A vertical slide needs a target that trips an inductive sensor just past the top of its working travel.

Datum is the slide's top edge at the end of that travel. The edge is 20 mm thick, of aluminium, and can be tapped up to 15 mm deep. Above it is a fixed plate, its underside at 25 mm and its top at 50 mm, with a notch 24 mm wide for the target to pass through. The sensor lies on that plate with its axis at 59 mm. Its 18 mm square face looks sideways at the target, 11 mm from the notch's centre line. It senses steel at 5 mm.

It should trip 3 mm past the working travel; a buffer is met at 10 mm. Some oil mist, 200 a year.

Travel and sensor fix the height: the top must meet the sensor's axis after 3 mm more, so 59 − 3 = 56 mm.

Steel is needed, because the sensor sees aluminium at only about 0.4 of its 5 mm range. That is 2 mm, with nothing in reserve. So the dog is sawn from S235 flat bar, drilled and zinc plated.

It is 18 mm wide, which leaves 3 mm on each side in the 24 mm notch and 2 mm to the sensor's face. At 16 mm deep it stays within the slide's 20 mm edge.

One M5 × 50 screw goes down through it. The head is sunk 16 mm, which puts 10 mm of thread into the slide and keeps the top clear. A single screw lets the dog turn, and its corners would then touch the sensor. It must be held square while the screw is tightened.

CAD program (CadQuery, mm):

```python
"""Home dog."""

import cadquery as cq

DOG = (18, 16, 56)
CLEARANCE = {3: 3.4, 4: 4.5, 5: 5.5, 6: 6.6, 8: 9, 12: 13.5, 20: 22}
COUNTERBORE = {3: 6, 5: 9.5, 6: 11, 8: 14}

dog = (
    cq.Workplane("XY")
    .box(*DOG, centered=(True, True, False))
    .faces(">Z")
    .workplane()
    .cboreHole(CLEARANCE[5], COUNTERBORE[5], 16)
)

result = dog
```
